This wall closes one end of a light cart's cargo tray. Heights count from the top of the steel end rail on which it stands; that rail has a 2 mm corner radius, and its outer face is to be flush with the wall. Two 25 mm square posts, 128 mm high, stand behind it, 598.8 mm over their outer sides, and the side walls enclose it at that same width. A 10 mm square tube runs between the posts with its top at 127.4 mm, and the wall must cover it so that hands meet no raw edge on the outside. Sliding cargo presses on the wall with 80 N. It is used outdoors, and 300 a year are wanted.

Posts and tube already carry the load, so the wall is only a skin. I use 0.6 mm DC01 sheet, about 0.4 kg; at 1 mm it would be 0.65 kg. It is cut on the laser and folded once on the brake.

The blank is 598.8 mm long, to fill the width between the side walls. The top folds inward over the tube and reaches 10.6 mm from the outer face, so between the posts the outer edge is a bend of 0.8 mm inside radius. The flange is 548 mm long and stops 0.4 mm short of each post, with 1.2 mm reliefs at its ends so that the bend doesn't tear. Beyond the reliefs the last 24 mm of the top at each end stand upright in front of the post, where the laser alone would leave a bare cut edge that hands can meet. That edge is therefore rounded over its full thickness, to a radius of 0.3 mm, with a file before the wall is welded on. The same file breaks the sharp corner beside each relief, which is too small to draw.

The wall is 128.5 mm high and stands 0.5 mm below the rail's top. There the rail's corner radius has fallen back by 0.68 mm, so the 0.6 mm sheet sits in it flush with the rail's face and can be stitch welded.

The model, in CadQuery:

```python
"""End wall. Here z counts from its lower edge, 0.5 mm below the rail's top."""

import cadquery as cq

TRAY_W = 600
POST = 25
POST_H = 128
WALL_T, WALL_R = 0.6, 0.8
EDGE_R = 0.29  # nominally 0.3, half the sheet; drawn a hair less, so that the two rounds don't meet
TOP_RAIL = 10
WALL_FLANGE = WALL_T + TOP_RAIL
WALL_GAP, WALL_RELIEF, WALL_SINK = 0.4, 1.2, 0.5  # the walls stand down in the rails' corner radius, where they are stitch welded
WALL_H = POST_H + WALL_SINK
POST_Y = TRAY_W / 2 - WALL_T - POST / 2
END_WALL_L = TRAY_W - 2 * WALL_T
END_TOP_L = 2 * POST_Y - POST
END_FLANGE_L = END_TOP_L - 2 * WALL_GAP


def folded(plane, height, width, t, r):
    """The section of a sheet of thickness t, bent at inner radius r."""
    return (
        cq.Workplane(plane)
        .moveTo(0, 0)
        .lineTo(0, height - t - r)
        .tangentArcPoint((t + r, height), relative=False)
        .lineTo(width, height)
        .lineTo(width, height - t)
        .lineTo(t + r, height - t)
        .tangentArcPoint((t, height - t - r), relative=False)
        .lineTo(t, 0)
        .close()
    )


length = END_WALL_L
flange = END_FLANGE_L

wall = folded("YZ", WALL_H, WALL_FLANGE, WALL_T, WALL_R).extrude(flange / 2, both=True)

notch = (
    cq.Workplane("XY")
    .box(flange + 2 * WALL_RELIEF, 4 * WALL_T, 2 * (WALL_T + WALL_R + WALL_RELIEF))
    .translate((0, 0, WALL_H))
)
sheet = (
    cq.Workplane("XY")
    .box(length, WALL_T, WALL_H, centered=(True, False, False))
    .cut(notch)
    .faces(">Z")
    .edges("|X")
    .fillet(EDGE_R)  # the upright ends of the top, which hands can meet
)

result = wall.union(sheet)
```
